The tub holds a dock's dust bag, under a vacuum of up to 21 kPa. Datum: the dock's centre on the floor; y back, z up, in mm.

It stands on five posts, top z 128.5, at (±127, −46), (±28, 50) and (129, 42). Below (−88, 22) the motor draws air through a foam ring of 58 inside diameter; a filter cage of 66.7 goes in above it. The lid's seal meets the rim at z 263.8, and the lid's skirt reaches down to z 259 inside.

The shell is screwed on from above at (±146.5, −45), (±146.5, 5) and (±75, 68), underside z 260.4. Dust enters from behind: x ±18, z 210 to 230. A switch needs a 6 × 13 hole at x 37, z 202.

Two beacon boards hang below at z 114, turned out by 17°, on screws at (24, 2.4) and (−10, −1.9). Their emitters' tips lie at (±20, −9.5), and their beams are kept apart. They guide the robot into the dock's bay through a window that is glued at its foot; its top needs stops behind it at (±60, −37.5) and (±110, −53.8), down to z 119. Room: x ±153, y −95 to 75. 300,000 a year.

The vacuum rules the shape. A plain 2.4 mm wall, 130 mm high, would see about 46 MPa, more than ABS bears. Upright ribs every 28 mm along the front, about 11 mm deep with the wall, bring that down to some 19 MPa. The worst spot lies a little above half height, where the draft has thinned them from 3.6 mm to 2.1 mm. More ribs stand at the sides and the rear. The front and side ribs end behind the lid's skirt, which props them.

With ribs, ABS is enough, and moulding forms them in the same shot. They aren't free: at the foot they are 3.6 mm thick on a 2.4 mm wall. Cooling time grows with the square of the thickness, so they need up to 2.25 times as long as the wall, which lengthens the cycle. They also leave sink marks outside, which the dock's shell hides. Walls lean by 0.55° so that the deep box leaves its tool.

On the 2.5 mm floor, ribs 7 mm high keep the bag up so that air can flow beneath it. Over the motor, 36 holes of 6 mm give 10 cm², more than the 7 cm² of the dust inlet, so the grid doesn't throttle. A ring holds the cage. Six ears outside take the shell's screws. Underneath, posts carry the beacons, and a plate in front of them parts their beams. Four pegs stop the window's top.

The part in CadQuery (millimetres):

```python
"""Bag tub."""

import math
import cadquery as cq

DRAFT, DEEP_DRAFT = 1.0, 0.6
SIDES = (1, -1)  # toward +x and -x
LARGE = dict(d=2.9, length=9.5, head=5.5, high=2.4, pilot=2.3, clear=3.4, boss=6.2)  # thread-forming screw 2.9 x 9.5
SMALL = dict(d=2.2, length=6.5, head=4.2, high=1.8, pilot=1.75, clear=2.7, boss=4.8)  # thread-forming screw 2.2 x 6.5
EYE_PEG = -8
DOCK_DEEP = 210
DOCK_WALL = 2.8
DOCK_DRAFT = 0.55  # the upright walls lean in by this
DOCK_DECK = 263.2
LID_Z = 266
DOCK_BOW = 700
DOCK_BAY_Z = 126
CHEEK_END = (134, -72)
BAY_APEX = -36.5
LID_RIBS = 9
LID_RIB_PITCH = 28
LID_RIB_DEEP = 7
TUB_Z = 128.5
TUB_X = 141
TUB_Y = 62
TUB_TOP = 263.8
TUB_POSTS = [(-127, -46), (127, -46), (-28, 50), (28, 50), (129, 42)]
TUB_EARS = [(s * x, y) for x, y in ((146.5, -45), (146.5, 5), (75, 68)) for s in SIDES]
TURBINE_AT = (-88, 22)
RISER_X = 20
RISER_Z = (208, 232)
WINDOW_STOPS = (60, 110)
BEACON_AT, BEACON_Z, BEACON_SPLAY, BEACON_MASK, EYE_LED = (20, -9.5), 114, 17, (19, -29.5), (7.3, -10.2)  # places of the emitters' tips, and the mask's edge
CAGE_R = 33.2
BAG_SWITCH = (37, -18)


def block(x0, x1, y0, y1, a, b, draft=DRAFT):
    """A rectangle extruded from a, where it has its size, to b; it narrows by the draft."""
    return (
        cq.Workplane("XY", origin=((x0 + x1) / 2, (y0 + y1) / 2, a))
        .rect(x1 - x0, y1 - y0)
        .extrude(b - a, taper=draft)
    )


def peg(x, y, d, a, b, draft=DRAFT):
    high = abs(b - a)
    end = d / 2 - high * math.tan(math.radians(draft))
    way = cq.Vector(0, 0, math.copysign(1, b - a))
    return cq.Workplane(obj=cq.Solid.makeCone(d / 2, end, high, cq.Vector(x, y, a), way))


def bore(x, y, d, a, b):
    return cq.Workplane("XY", origin=(x, y, a)).circle(d / 2).extrude(b - a)


def pilot(x, y, screw, a, b):
    """The cored hole for a thread-forming screw that enters at a."""
    return peg(x, y, screw["pilot"] + 0.01 * abs(b - a), a, b, DEEP_DRAFT)


def front(x, inset=0):
    """The bowed front's y at x."""
    return 13.5 + inset - DOCK_DEEP / 2 + DOCK_BOW - math.sqrt(DOCK_BOW ** 2 - x * x)


def tub_plan(inset=0):
    x, y = TUB_X - inset, TUB_Y - inset
    return (
        cq.Sketch()
        .arc((-x, front(x, inset)), (0, front(0, inset)), (x, front(x, inset)))
        .segment((x, y))
        .segment((-x, y))
        .close()
        .assemble()
        .vertices()
        .fillet(18 - inset)
    )


def tub_block(inset, a, b, draft=DOCK_DRAFT):
    return cq.Workplane("XY", origin=(0, 0, a)).placeSketch(tub_plan(inset)).extrude(b - a, taper=draft)


def bay_y(x, more=0):
    sag = BAY_APEX - CHEEK_END[1]
    r = (CHEEK_END[0] ** 2 + sag * sag) / (2 * sag)
    return BAY_APEX - r + math.sqrt((r + more) ** 2 - x * x)


def tub_ear(x, y):
    seat = DOCK_DECK - DOCK_WALL
    sideways = abs(x) > TUB_X
    root = (math.copysign(TUB_X - 2, x), y) if sideways else (x, TUB_Y - 2)
    tongue = (
        cq.Workplane("XY", origin=((x + root[0]) / 2, (y + root[1]) / 2, seat))
        .slot2D(math.dist((x, y), root) + 7, 7, 0 if sideways else 90)
        .extrude(-2.4)
    )
    return tongue.union(peg(x, y, LARGE["boss"], seat, seat - 9))


def beacon_seats():
    """The two beacons hang under the tub, and shine through the bay's window. Each is turned outward, and a mask
    before them keeps each one's code to its own side: the robot backs in along the line where the two meet."""
    seats = []
    for s in SIDES:
        place = (
            cq.Location((s * BEACON_AT[0], BEACON_AT[1], BEACON_Z))
            * cq.Location((0, 0, 0), (0, 0, 1), s * BEACON_SPLAY)
            * cq.Location((0, 0, 0), (0, 1, 0), 180)
            * cq.Location((-EYE_LED[0], -EYE_LED[1], 0))
        )
        seats.append([(place * cq.Location((x, 0, 0))).toTuple()[0][:2] for x in (0, EYE_PEG)])
    return seats


def tub_ribs():
    """Upright ribs inside the front and the sides; under suction their tops bear on the lid's skirt."""
    plans = [(x - 1.8, x + 1.8, front(x) - 5, front(x) + 12) for x in ((k - LID_RIBS // 2) * LID_RIB_PITCH for k in range(LID_RIBS))]
    plans += [(*sorted((s * (TUB_X - 12), s * (TUB_X + 5))), y - 1.8, y + 1.8) for s in SIDES for y in (-22, 16)]
    room = tub_block(1, TUB_TOP, TUB_Z).cut(tub_block(4.1, LID_Z - LID_RIB_DEEP - 0.5, TUB_TOP, -DRAFT))
    return [block(*plan, TUB_Z + 2.5, LID_Z - 3.5, DOCK_DRAFT).intersect(room) for plan in plans]


floor, (mx, my) = TUB_Z + 2.5, TURBINE_AT
tub = tub_block(0, TUB_TOP, TUB_Z)
for x, y in TUB_EARS:
    tub = tub.union(tub_ear(x, y))
tub = tub.cut(tub_block(2.4, TUB_TOP, floor))

# Ribs hold the bag off the floor and stiffen the rear wall; a ring takes the filter's cage, over a grid
for x in (-36, -12, 12, 50, 78, 106):
    tub = tub.union(block(x - 0.9, x + 0.9, -74, 52, floor, floor + 7))
ring = peg(mx, my, 2 * (CAGE_R + 2), floor, floor + 5).cut(peg(mx, my, 2 * CAGE_R, floor, floor + 5, -DRAFT))
tub = tub.union(ring)
for x in (mx - 13, mx + 13):
    tub = tub.union(block(x - 0.9, x + 0.9, -66, -22, floor, floor + 7))
for rib in tub_ribs():
    tub = tub.union(rib)
rear_room = tub_block(1, TUB_TOP, TUB_Z)
for x in (-112, -60, 60, 112):
    rib = block(x - 1.7, x + 1.7, TUB_Y - 10.5, TUB_Y + 5, floor, TUB_TOP - 18, DOCK_DRAFT)
    tub = tub.union(rib.intersect(rear_room))

# Underneath: the beacons' mask and posts, and stops behind the top of the bay's window
half, y = BEACON_MASK
tub = tub.union(block(-half, half, y - 1.1, y + 1.1, TUB_Z, BEACON_Z - 10))
for x in WINDOW_STOPS:
    for s in SIDES:
        tub = tub.union(peg(s * x, bay_y(x, 5.6), 4.2, TUB_Z, DOCK_BAY_Z - 7))
for post, eye_peg in beacon_seats():
    tub = (
        tub.union(peg(*post, SMALL["boss"], BEACON_Z, TUB_Z, -DRAFT))
        .union(peg(*eye_peg, 3, BEACON_Z, TUB_Z, -DRAFT))
        .union(bore(*eye_peg, 1.9, BEACON_Z, BEACON_Z - 2))
        .cut(pilot(*post, SMALL, BEACON_Z, TUB_Z))
    )
for r, count in ((8, 6), (16, 12), (24, 18)):
    tub = tub.cut(
        cq.Workplane("XY", origin=(mx, my, TUB_Z)).polarArray(r, 0, 360, count).circle(3).extrude(2.6, both=True)
    )

# The bag's switch and port, through the rear wall
switch_hole = cq.Workplane("XY").box(6, 7, 13).translate((BAG_SWITCH[0], TUB_Y - 1.5, BAG_SWITCH[1] + sum(RISER_Z) / 2))
bag_port = (
    cq.Workplane("XY")
    .box(2 * (RISER_X - 2), 7, RISER_Z[1] - RISER_Z[0] - 4)
    .edges("|Y")
    .fillet(2)
    .translate((0, TUB_Y - 1.5, sum(RISER_Z) / 2))
)
tub = tub.cut(switch_hole).cut(bag_port)

for x, y in TUB_POSTS:
    tub = tub.cut(bore(x, y, LARGE["clear"], TUB_Z, floor))
for x, y in TUB_EARS:
    tub = tub.cut(pilot(x, y, LARGE, DOCK_DECK - DOCK_WALL, DOCK_DECK - DOCK_WALL - 7.6))

result = tub
```
